A mobile dust collector stands on a U-shaped base, and its chip drum rolls out between the two long sides. Design one such side. Lengths count from the closed end of the U.

- Castors underneath at 60 and 945 mm: top plates 94 x 70 mm, each with four M8 bolts at 76 mm along and 52 mm across.
- On top, a flat foot bar 40 mm wide, held by M8 bolts on the centreline at 124, 500 and 876 mm. Bar and castor plates must bear flat.
- Two cross members, 50 mm wide and 30 mm high, meet the inner side at 25 and 382 mm.
- The drum's wall passes 41 mm inside the castors' centreline.
- Load: half of a 140 kg machine, 690 N, wheeled over door ramps.
- Indoors, in wood dust. 4,000 a year.

The part is a long beam on two castors with flat seats above and below, so I saw it from 70 x 30 mm rectangular S235 tube with a 1.5 mm wall, then drill it, and powder-coat it once the cross members are welded on. The tube is as wide as the castor plate, and 6 mm remains to the drum. Its 30 mm height matches the cross members, so they weld on flush. At 1,005 mm it ends 60 mm beyond each castor's centre.

Even with 690 N in the middle of the 885 mm span, the moment is 690 x 0.885/4 = 153 N·m. That is under 60 MPa at the middle bolt hole.

Nobody can reach a nut inside a closed tube, so the eleven 11 mm holes take M8 rivet nuts. Each hole goes through one wall only, three on top and eight below. A 90° countersink, 12.2 mm wide, sinks the nut's head, and foot bar and castors then bear on the tube itself.

CAD program (CadQuery, mm):

```python
"""Rail. The closed end of the U is at x = BASE_X0, so x = 0 lies 735 mm from it."""

import cadquery as cq

BASE_X0 = -735
BASE_X1 = 270
RAIL_W, RAIL_H, TUBE_WALL, TUBE_CORNER = 70, 30, 1.5, 3
RAIL_L = BASE_X1 - BASE_X0
CASTOR_HOLES = (76, 52)
CASTOR_INSET = 60
CASTOR_XS = (BASE_X0 + CASTOR_INSET, BASE_X1 - CASTOR_INSET)
INSERT_SINK = 12.2
FOOT_X = -235
FOOT_PITCH = 376
FOOT_BOLT_XS = [FOOT_X + k * FOOT_PITCH for k in (-1, 0, 1)]
INSERT_D = {6: 9, 8: 11}


def box_tube(plane, w, h, length):
    outer = plane.rect(w, h).extrude(length).edges("|X").fillet(TUBE_CORNER)
    inner = (
        plane.rect(w - 2 * TUBE_WALL, h - 2 * TUBE_WALL)
        .extrude(length)
        .edges("|X")
        .fillet(TUBE_CORNER - TUBE_WALL)
    )
    return outer.cut(inner)


def corners(a, b):
    return [(u * a / 2, v * b / 2) for v in (-1, 1) for u in (-1, 1)]


rail = box_tube(cq.Workplane("YZ", origin=(BASE_X0, 0, 0)), RAIL_W, RAIL_H, RAIL_L)

# M8 rivet nuts lie flush, so that foot bars and castors bear on the tube
rail = (
    rail.faces(">Z")
    .workplane(origin=(0, 0, 0))
    .pushPoints([(x, 0) for x in FOOT_BOLT_XS])
    .cskHole(INSERT_D[8], INSERT_SINK, 90, depth=2 * TUBE_WALL)
    .faces("<Z")
    .workplane(origin=(0, 0, 0))
    .pushPoints([(x + dx, dy) for x in CASTOR_XS for dx, dy in corners(*CASTOR_HOLES)])
    .cskHole(INSERT_D[8], INSERT_SINK, 90, depth=2 * TUBE_WALL)
)

result = rail
```
